Heights are from the underside of the robot's base; angles are from its front.

- Joins the fixed base to the output of the swing reducer, and so carries the whole arm.
- Base: top face at 128 mm, bore 440 H7, 24 M16 threads on a 576 circle, the first at 7.5°.
- Reducer output: face at 140, spigot 320, 12 M16 threads on a 250 circle, the first at 0°, screwed from below. Its turning case above is 430 across from 232 to 272, and 370 across below that, down to 148. The case's screw heads, on a 400 circle, reach down to 220. The turning frame begins at 272.
- A cable sleeve of 110 passes up the centre. Its 150 flange is screwed on from below, against a face at 112, by 4 M6 on a 134 circle, the first at 45°.
- The reducer's oil leaves through its output face, 149 from the axis at −30°, and must be drained from outside.
- A 50 mm pin circles at radius 280, its lower end at 200. It must be stopped just past ±170°.
- Loads: 9,000 N·m of torque, 30 kN·m of tilting.
- Cement slurry outside; 400 a year.

One ductile iron sand casting combines flange, floor, guard rim and stop. Welding these rings together would cost more at 400 a year, and would distort the two pilots.

A 439.9 mm spigot centres it in the base. The flange is 25 mm thick under the screw heads, which sit in 24 cast pockets. The floor leaves 28 mm under the reducer's screws. At a friction of 0.15 the torque needs 9,000 / (12 × 0.15 × 0.125) = 40 kN on each, and the tilting pulls at the farthest one with 4 × 30,000 / (12 × 0.25) = 40 kN more. An M16 of class 12.9 clamps with some 130 kN, well over these 80 kN.

The rim rises to 268 mm round the reducer's case, with over 4 mm of running room, and keeps splashes away. A groove cored under the flange thins the heavy ring.

At the rear a lug 43 mm wide reaches up to 236, so it overlaps the pin by 36 mm. It stops the arm at about 170.7°. A drilled way leads the oil to a faced M16 port at −30°. It climbs from 123 mm to 168 mm, so what lies below the port has to be sucked out.

The model, in build123d:

```python
"""Swing housing."""

import math
from collections import namedtuple
from build123d import *

WAYS = {"+X": Vector(1, 0, 0), "-X": Vector(-1, 0, 0), "+Y": Vector(0, 1, 0), "-Y": Vector(0, -1, 0), "+Z": Vector(0, 0, 1), "-Z": Vector(0, 0, -1)}
PITCH = {3: 0.5, 4: 0.7, 5: 0.8, 6: 1, 8: 1.25, 10: 1.5, 12: 1.75, 16: 2, 17: 1, 20: 2.5, 23: 1, 24: 3, 36: 2, 40: 1.5, 130: 2}
CLEAR = {3: 3.4, 4: 4.5, 5: 5.5, 6: 6.6, 8: 9, 10: 11, 12: 13.5, 16: 17.5, 20: 22}
MIDDLE = [(0, 0)]
Cut = namedtuple("Cut", "kind out level at d depth")
Reducer = namedtuple("Reducer", "name sold body rim length rim_from rim_to circle count screw carrier out_circle out_count out_screw hollow grams dowel", defaults=[None])


def polar(r, angle, centre=(0, 0)):
    return centre[0] + r * math.cos(math.radians(angle)), centre[1] + r * math.sin(math.radians(angle))


def ring(circle, count, first=0, centre=(0, 0)):
    return [polar(circle / 2, first + 360 * k / count, centre) for k in range(count)]


def bearing_of(a, b):
    return math.degrees(math.atan2(b[1] - a[1], b[0] - a[0]))


STOCK, DRAFT, LEAD_IN = 3, 1.5, 0.8  # machining stock and draft of the castings; chamfer at a seat's mouth
SLIP = 0.05
MARK = (5, 3)  # diameter and depth of the drilled zero mark on the rim, which faces one on the turning frame
O_RING = 2.5
GROOVE_DEPTH = 2
REDUCER_1 = Reducer("Swing reducer", "hollow cycloidal reducer size 400, 42:1, with centre gear", 370, 430, 144, 12, 52, 400, 14, 12, 320, 250, 12, 16, 138, 80000)
PILOT = 5
DECK = 128
DECK_THICK = 25
SWING_BOLTS = ring(576, 24, 7.5)
BASE_DECK = Cut("land", "+Z", DECK, MIDDLE, 676, STOCK)
BASE_PILOT = Cut("seat", "+Z", DECK, MIDDLE, 440, DECK_THICK + 1)
SWING_FLOOR, SWING_SEAT, SWING_RIM, POCKET_FLOOR = 112, 140, 268, 155
SWING_SECTION = [(52, SWING_FLOOR - 2), (223, SWING_FLOOR - 2), (224, DECK - STOCK), (321, DECK - STOCK), (314, 184, 8), (241, 194, 8),
                 (232, SWING_RIM, 3), (221, SWING_RIM, 3), (218, 190, 20), (209, 175, 20), (207, DECK, 6),
                 (172, DECK, 6), (170, SWING_SEAT + PILOT, 3), (52, SWING_SEAT + PILOT), (51, DECK - STOCK)]
SWING_POCKET = [(264, -24, 22), (330, -33), (330, 33), (264, 24, 22)]
SLEEVE_D = 110
SLEEVE_SCREWS = ring(134, 4, 45)
CARRIER_RING = 156
SWING_SPOTS = Cut("spot", "+Z", POCKET_FLOOR, SWING_BOLTS, 30, 2)
SWING_HOLES = Cut("drill", "+Z", POCKET_FLOOR - 2, SWING_BOLTS, CLEAR[16], 27)
SWING_PILOT = Cut("seat", "+Z", SWING_SEAT + PILOT, MIDDLE, REDUCER_1.carrier, PILOT)
SWING_RING_SEAT = Cut("spot", "+Z", SWING_SEAT, MIDDLE, CARRIER_RING + 2 * (O_RING - GROOVE_DEPTH), GROOVE_DEPTH)
SWING_OUT_SPOTS = Cut("spot", "-Z", SWING_FLOOR - 2, ring(REDUCER_1.out_circle, REDUCER_1.out_count), 30, 2)
SWING_OUT_HOLES = Cut("drill", "-Z", SWING_FLOOR, SWING_OUT_SPOTS.at, CLEAR[16], 30)
SWING_SLEEVE_LAND = Cut("land", "-Z", SWING_FLOOR, MIDDLE, 156, 2)
SWING_SLEEVE_SEAT = Cut("seat", "-Z", SWING_FLOOR, MIDDLE, SLEEVE_D, 34)
SWING_SLEEVE_TAPS = Cut("tap", "-Z", SWING_FLOOR, SLEEVE_SCREWS, 6, 14)
SWING_DRAINS = Cut("tap", "-Z", SWING_FLOOR - 2, ring(380, 4, 45), 8, 22)
SWING_OIL, SWING_OIL_WAY, SWING_OIL_DEPTH, SUMP_R = Cut("tap", "+X", 0, MIDDLE, 16, 18), -30, 172, 149  # the oil of axis 1 is drawn off here, from under the reducer
SWING_OIL_AT = Rot(0, 0, SWING_OIL_WAY) * Pos(315.5, 0, 168) * Rot(0, -15, 0)
SWING_OIL_BOSS = (40, 32, 5, (304, 0))
SWING_OIL_FACE = (44, 66)
SWING_OIL_RIB = [(165, DECK - 2), (213, DECK - 2), (213, 157), (191, 150), (189, 144.5), (165, 144.5)]
SWING_SUMP = Cut("drill", "+Z", SWING_SEAT, [polar(SUMP_R, SWING_OIL_WAY)], 11, 20)
SUMP_RING = 16
SWING_SUMP_SEAT = Cut("spot", "+Z", SWING_SEAT, SWING_SUMP.at, SUMP_RING + 2 * (O_RING - GROOVE_DEPTH), GROOVE_DEPTH)
SWING_LUG = (72, 43, 8, (-268, 0))  # twice as strong as the stop pin, which bends in a crash and is renewed
SWING_MARK, MARK_1_AT = Cut("drill", "+X", 233.5, [(0, 258)], *MARK), Rot(0, 0, 120)


def level(axis, at):
    """The plane across an axis, with x and y (across Z), x and z (across Y) or y and z (across X) as its own axes."""
    return {"X": Plane.YZ.offset(at), "Y": Plane.XZ.offset(-at), "Z": Plane.XY.offset(at)}[axis[-1]]


def point(axis, at, place=(0, 0)):
    return level(axis, at).from_local_coords(place)


def facing(out, at, place=(0, 0), turn=0):
    """Where a piece stands whose own z looks out of a face."""
    return Plane(point(out, at, place), WAYS["+Y" if out[1] == "X" else "+X"], WAYS[out]).location * Rot(0, 0, turn)


def outline(corners):
    """A polygon; a corner's third number is its radius."""
    turning = sum(a[0] * b[1] - b[0] * a[1] for a, b in zip(corners, corners[1:] + corners[:1]))
    with BuildSketch() as sketch:
        Polygon(*[corner[:2] for corner in corners[::1 if turning > 0 else -1]], align=None)
        for u, v, *radius in corners:
            if radius:
                fillet(sketch.vertices().sort_by_distance((u, v, 0))[0], radius[0])
    return sketch.sketch


def oblong(width, height, radius, place=(0, 0)):
    with BuildSketch() as sketch, Locations(place):
        RectangleRounded(width, height, radius)
    return sketch.sketch


def raised(sketch, axis, start, end, draft=0, edge=0, mode=Mode.ADD):
    """Extrudes a sketch along an axis, with draft, and with a radius round its far face."""
    way = WAYS["+" + axis[-1]] * (1 if end > start else -1)
    with BuildPart() as feature:
        extrude([face if face.normal_at().dot(way) > 0 else -face for face in (level(axis, start) * sketch).faces()], abs(end - start), taper=draft)
        if edge:
            fillet(feature.edges().group_by(Axis((0, 0, 0), way))[-1], edge)
    add(feature.part, mode=mode)


def spun(corners, axis="Z", place=(0, 0), mode=Mode.ADD):
    """Revolves a section (radius, level) about an axis through a place."""
    with BuildPart() as feature:
        revolve(Plane.XZ * outline(corners), Axis.Z)
    add(facing("+" + axis, 0, place) * feature.part, mode=mode)


def blend(radius):
    """Rounds the edges where the last feature met the piece."""
    fillet(edges(Select.NEW), radius)


def sleeve(bore, outside, low, high, mode=Mode.ADD):
    spun([(bore / 2, low), (outside / 2, low), (outside / 2, high), (bore / 2, high)], mode=mode)


def pilot_hole(cut):
    """Diameter and depth of the drill that makes a hole, or goes before its tap or reamer."""
    if cut.kind == "tap":
        return round(cut.d - PITCH[cut.d], 1), cut.depth + 2 * PITCH[cut.d]
    return (cut.d - (0.2 if cut.d < 13 else 0.5), cut.depth + 1) if cut.kind == "ream" else (cut.d, cut.depth)


def machined(*cuts, drill_point=140):
    """Takes lands, seats and holes out of the piece."""
    tools = []
    for cut in cuts:
        r, (core, deep) = cut.d / 2, pilot_hole(cut)
        tip = [(core / 2, -deep), (0, -deep - (core / 2 * math.tan(math.radians(90 - drill_point / 2)) if core <= 25 else 0))]
        section = {"land": [(0, cut.depth + 0.5), (r, cut.depth + 0.5), (r, 0), (0, 0)],
                   "seat": [(0, 0.1), (r + LEAD_IN + 0.1, 0.1), (r, -LEAD_IN), (r, -cut.depth), (0, -cut.depth)],
                   "spot": [(0, 1), (r, 1), (r, -cut.depth), (0, -cut.depth)],
                   "drill": [(0, 1), (r, 1), *tip]}.get(cut.kind, [(0, 1), (r, 1), (r, -cut.depth), (core / 2, -cut.depth), *tip])
        with BuildPart() as tool:
            revolve(Plane.XZ * outline(section), Axis.Z)
        tools += [facing(cut.out, cut.level, place) * tool.solid() for place in cut.at]
    add(tools, mode=Mode.SUBTRACT)


def askew(place, *cuts):
    """Holes from a slanted jig on the drill press."""
    with Locations(place):
        machined(*cuts, drill_point=118)


def drilled_on(cut, depth):
    """The core hole of a thread, drilled on as a passage."""
    return cut._replace(kind="drill", d=pilot_hole(cut)[0], depth=depth)


def cored(skin, *cores):
    add(skin)
    for core in cores:
        add(core, mode=Mode.SUBTRACT)


def swing_skin():
    with BuildPart() as part:
        spun(SWING_SECTION)
        with PolarLocations(0, len(SWING_BOLTS), bearing_of((0, 0), SWING_BOLTS[0])):
            raised(outline(SWING_POCKET), "Z", 200, POCKET_FLOOR, 3, 4, Mode.SUBTRACT)
        blend(3)
        raised(oblong(*SWING_LUG), "Z", POCKET_FLOOR - 5, 236, DRAFT, 3)  # the lug that the stop pin meets
        with Locations(Rot(0, 0, SWING_OIL_WAY)):
            raised(outline(SWING_OIL_RIB), "Y", -16, 16)
            raised(oblong(*SWING_OIL_BOSS), "Z", DECK - STOCK, 189, 1, 2)
    return part.part


def swing_core():
    with BuildPart() as part:  # a groove under the flange
        spun([(228, 90), (255, 90), (253, 178, 8), (228, 178, 8)])
        with Locations(Rot(0, 0, SWING_OIL_WAY)):
            raised(oblong(120, 36, 5, (240, 0)), "Z", DECK + 4, 200, mode=Mode.SUBTRACT)  # the rib that the oil way runs in
    return part.part


with BuildPart() as part:
    cored(swing_skin(), swing_core())
    sleeve(BASE_PILOT.d - 2 * SLIP, BASE_DECK.d, SWING_FLOOR - 5, DECK, Mode.SUBTRACT)
    machined(SWING_SPOTS, SWING_HOLES, SWING_PILOT, SWING_RING_SEAT, SWING_OUT_SPOTS, SWING_OUT_HOLES, SWING_SLEEVE_LAND, SWING_SLEEVE_SEAT, SWING_SLEEVE_TAPS, SWING_DRAINS)
    with Locations(SWING_OIL_AT):
        raised(oblong(*SWING_OIL_FACE, 1), "X", 0, 14, mode=Mode.SUBTRACT)
    askew(SWING_OIL_AT, SWING_OIL, drilled_on(SWING_OIL, SWING_OIL_DEPTH))
    machined(SWING_SUMP, SWING_SUMP_SEAT)
    askew(MARK_1_AT, SWING_MARK)

result = part.part
```
